This housing joins the last two axes of a robot arm that carries 4 kg. It swings ±120° in a fork and carries the tool's reducer. Datum: the point where the axes cross; y along the swing axis, x toward the tool.

- Fork: inner faces at y ±32, its root at x −46 at the nearest. Between y ±26 the root stands at x −55, and from z ±26 it slopes back to x −76 at z ±58. Beside that, out to the arms, it stands at x −50; only the swing's stop, on the right within z ±10, comes to x −46.
- Swing reducer, left: output face at y 15.5, spigot 38 across and 2 proud of the fixed body, four M4 on a 29.5 circle, screwed from inside. Its fixed body, 55 across, surrounds the output.
- Support bearing, right: 30 × 42 × 7, outer face at y −31, free to slide.
- Tool reducer: 55 across, seated at x 37, six M3 on a 49 circle.
- Its shaft's bearing: 6 × 13 × 5, x 21 to 26, thrust toward the centre.
- Mitre gears meet at the datum and need setting and grease. The tool reducer needs grease too.
- Origin pin: 4 mm, through the fork's right arm at x 33.5, z 0, with the swing at 0°.
- Rear cover: sheet, 32 wide, bent round a radius of 32, with four M3 at x 4, y ±11.5, two above and two below.
- On top: four M3 for the user's valves and clips, at x 18 and 28, y ±12.

Peak torque is 19 N m in swing and 12 N m at the tool. Drips, dust. 900 a year.

The gears only run well if both axes really cross, so one casting holds all the seats and is bored on both axes. A356 keeps the moving mass low, and a gravity die with three cores forms the pockets.

Two discs, 84 across, carry the swing seats. Their outer faces are 62 apart, which leaves 1 mm to the fork on each side. The left recess is 56 across, so the housing turns freely round the 55 reducer body. The right seat is 7.3 deep for a 7 mm bearing, which gives it room to slide.

The nose is a 72 mm round over the 55 bore, a wall of 8.5 mm, with flats above and below that leave 6.5. Its sides are cut flush with the discs to pass the fork, which leaves only 3.5 mm there. That wall centres the reducer; the six M3 hold it on its seat. Behind the reducer a 13 mm bore ends in a lip at x 21, which takes the shaft's thrust.

At 19 N m each M4 on the 29.5 circle must clamp hard enough for friction to hold 19 / (4 × 0.01475) = 322 N. A 20 mm port at the rear gives access to set the gears, and one M4 grease thread leads to them.

The model, in FreeCAD:

```python
"""Wrist housing. J5 is the swing axis, J6 the tool's."""

import math
import FreeCAD as App
import Part
from FreeCAD import Vector

ORIGIN_PIN, MARK_D, MARK_DEEP = 4, 3, 3  # the drilled match marks set an axis by eye
DRAFT = math.tan(math.radians(1.1))
LEAD_IN = 0.5
JOURNAL = 0.006
END_FLOAT = 0.3
PITCH = {3: 0.5, 4: 0.7, 5: 0.8, 6: 1}
CLEAR = {3: 3.4, 4: 4.5, 5: 5.5, 6: 6.6, 8: 9}
CENTRE = [(0, 0)]


def ring_of(pcd, count, start=0, about=(0, 0)):
    turns = [math.radians(start + 360 * k / count) for k in range(count)]
    return [(about[0] + pcd / 2 * math.cos(t), about[1] + pcd / 2 * math.sin(t)) for t in turns]


def grid(us, vs):
    return [(u, v) for u in us for v in vs]


def oblong(u0, u1, v0, v1, r=0):
    return [(u0 + r, v0 + r, r), (u1 - r, v0 + r, r), (u1 - r, v1 - r, r), (u0 + r, v1 - r, r)]


def tangents(corners):
    """The outward angle of the straight that leaves each corner."""
    return [math.atan2(b[1] - a[1], b[0] - a[0]) - math.acos((a[2] - b[2]) / math.dist(a[:2], b[:2])) for a, b in zip(corners, corners[1:] + corners[:1])]


class CUP_14:
    od, length = 55, 26
    pcd, count = 49, 6
    out_d, out_pcd, out_count = 38, 29.5, 4


BEARINGS = {"684": (4, 9, 4), "686": (6, 13, 5), "688": (8, 16, 5), "6800": (10, 19, 5), "6806": (30, 42, 7), "6810": (50, 65, 7)}


def bearing_seat(number):
    """Diameter and depth of an outer ring's bore. Support bearings slide, so the reducer alone locates a joint; the others are pressed against a lip."""
    _, od, width = BEARINGS[number]
    return (od, width + END_FLOAT) if od > 25 else (round(od - JOURNAL, 3), width)


J5_SEAT = 41.5
J5_ORIGIN = [(33.5, 0)]
DISC_R, DISC_IN, DISC_OUT, BARREL_R = 42, 24, 31, 32
NOSE_R, NOSE_FLAT, NOSE_FROM, NOSE_END, PAD_TOP = 36, 34, 35, 54, 36
J5_FACE, J6_FACE = J5_SEAT - CUP_14.length, 63
J6_SEAT = J6_FACE - CUP_14.length
J5_OUT_BOLTS, J6_BOLTS = ring_of(CUP_14.out_pcd, CUP_14.out_count, 45), ring_of(CUP_14.pcd, CUP_14.count, 30)
WRIST_COVER_SCREWS = grid([4], (-11.5, 11.5))
WRIST_BORDER_HALF, WRIST_BORDER_HIGH = 20.5, 0.8  # the cover lies on a raised border
WRIST_NIPPLES, GEAR_PORT = [(30, 4.5), (14, -8)], 20  # one greases the J6 reducer, one the mitre gears
# holes: kind, way, level, points, diameter, depth
# flats: all metal inside the outline goes, up to this height over the level
WRIST_CUTS = [
    ("flat", "+y", DISC_OUT, oblong(-48, 62, -48, 48), 6),
    ("recess", "+y", DISC_OUT, CENTRE, CUP_14.od + 1, DISC_OUT - J5_FACE - 1),
    ("seat", "+y", J5_FACE + 1, CENTRE, CUP_14.out_d, 1),
    ("drill", "+y", J5_FACE, J5_OUT_BOLTS, CLEAR[4], 6),
    ("flat", "-y", -DISC_OUT, oblong(-48, 62, -48, 48), 6),
    ("seat", "-y", -DISC_OUT, CENTRE, *bearing_seat("6806")),
    ("recess", "-y", -DISC_IN, CENTRE, 38, DISC_IN + J5_FACE - 5),
    ("flat", "+x", NOSE_END, [(0, 0, NOSE_R + 4)], 3),
    ("seat", "+x", NOSE_END, CENTRE, CUP_14.od, NOSE_END - J6_SEAT),
    ("seat", "+x", J6_SEAT, CENTRE, bearing_seat("686")[0], 16),
    ("drill", "+x", J6_SEAT - 16, CENTRE, 11, 4),
    ("tap", "+x", J6_SEAT, J6_BOLTS, 3, 9.5),
    ("tap", "-z", -BARREL_R, WRIST_NIPPLES, 4, 5),
    ("drill", "-z", -BARREL_R, WRIST_NIPPLES, 3.3, 29),
    ("drill", "-x", -BARREL_R, CENTRE, GEAR_PORT, 17),  # to set the gears
    ("tap", "+z", PAD_TOP, grid((18, 28), (-12, 12)), 3, 6),  # for the user's valves and clips
    ("tap", "+z", BARREL_R, WRIST_COVER_SCREWS, 3, 6),
    ("drill", "+z", DISC_R, [(8, 27.5)], MARK_D, MARK_DEEP + 1),
    ("ream", "-y", -DISC_OUT, J5_ORIGIN, ORIGIN_PIN, 7),
    ("tap", "-z", -BARREL_R, WRIST_COVER_SCREWS, 3, 6),
]


def direction(way):
    return Vector(*[float(way[0] + "1") * (axis == way[1]) for axis in "xyz"])


def across(way, level, u, v):
    """A point on the plane across an axis."""
    return {"x": Vector(level, u, v), "y": Vector(u, level, v), "z": Vector(u, v, level)}[way[-1]]


def spots(way, level, points):
    """Places on a face, their z pointing out of it."""
    turn = App.Rotation(Vector(0, 0, 1), direction(way))
    return [App.Placement(across(way, level, u, v), turn) for u, v in points]


def outline(corners, way="z", level=0, inset=0):
    def rim(corner, angle):
        r = corner[2] - inset
        return across(way, level, corner[0] + r * math.cos(angle), corner[1] + r * math.sin(angle))

    if len(corners) == 1:
        u, v, r = corners[0]
        return Part.Wire([Part.makeCircle(r - inset, across(way, level, u, v), direction("+" + way[-1]))])
    out = tangents(corners)
    edges = []
    for k, corner in enumerate(corners):
        if corner[2] != inset:
            turn = (out[k] - out[k - 1]) % (2 * math.pi)
            edges.append(Part.Arc(*[rim(corner, out[k - 1] + turn * f) for f in (0, 0.5, 1)]).toShape())
        edges.append(Part.LineSegment(rim(corner, out[k]), rim(corners[(k + 1) % len(corners)], out[k])).toShape())
    return Part.Wire(edges)


def prism(corners, way, start, end, inset=0):
    return Part.Face(outline(corners, way, start, inset)).extrude(direction("+" + way) * (end - start))


def drafted(corners, start, end, parting=0, slope=DRAFT):
    """A body that narrows away from its parting plane."""
    levels = sorted({start, parting, end})
    return Part.makeLoft([outline(corners, "z", v, slope * abs(v - parting)) for v in levels], True, True)


def pilot(kind, d, depth):
    """Diameter and depth of the drill that goes before a tap or a reamer."""
    if kind == "tap":
        return d - PITCH[d], depth + 2 * PITCH[d]
    return d - 0.2, depth + 1


def machine(piece, cuts):
    for kind, way, level, points, *size in cuts:
        if kind == "flat":
            piece = piece.cut(Part.Face(outline(points, way, level)).extrude(direction(way) * size[0]))
            continue
        d, depth = size
        r = d / 2
        wall = [(r + LEAD_IN, 0), (r, -LEAD_IN)] if kind == "seat" else [(r, 0)]
        wall.append((r, -depth))
        if kind in ("tap", "ream"):
            pilot_d, pilot_depth = pilot(kind, d, depth)
            wall += [(pilot_d / 2, -depth), (pilot_d / 2, -pilot_depth)]
        tool = spun([(0, 0), *wall, (0, wall[-1][1])])
        piece = piece.cut([tool.transformed(spot.toMatrix()) for spot in spots(way, level, points)])
    return piece.removeSplitter()


def spun(section):
    points = [Vector(x, 0, z) for x, z in section]
    return Part.Face(Part.makePolygon(points + points[:1])).revolve(Vector(0, 0, 0), Vector(0, 0, 1), 360)


def wrist_skin():
    barrel = [(0, 0, BARREL_R), (36, 2 - BARREL_R, 2), (36, BARREL_R - 2, 2)]
    discs = prism([(0, 0, DISC_R), (36, -31, 3), (36, 31, 3)], "y", -NOSE_R, NOSE_R)
    discs = discs.cut(drafted(oblong(-60, 60, -DISC_IN, DISC_IN, 2), -DISC_R - 1, DISC_R + 1, slope=-DRAFT))
    core = prism(barrel, "y", -DISC_IN - 2, DISC_IN + 2, WRIST_BORDER_HIGH)
    border = prism(barrel, "y", -DISC_IN, DISC_IN)
    border = border.common(drafted(oblong(-60, 60, -WRIST_BORDER_HALF, WRIST_BORDER_HALF, 2), -DISC_R, DISC_R))
    nose = prism([(0, 0, NOSE_R)], "x", NOSE_FROM - 2, NOSE_END + 4)
    nose = nose.common(drafted(oblong(NOSE_FROM, NOSE_END + 2.5, -45, 45, 2), -NOSE_FLAT, NOSE_FLAT))
    pad = drafted(oblong(11, 35, -19, 19, 4), BARREL_R - 1, PAD_TOP, BARREL_R - 1, slope=0.4)
    return discs.multiFuse([core, border, nose, pad]).removeSplitter()


result = machine(wrist_skin(), WRIST_CUTS)
Part.show(result)
```
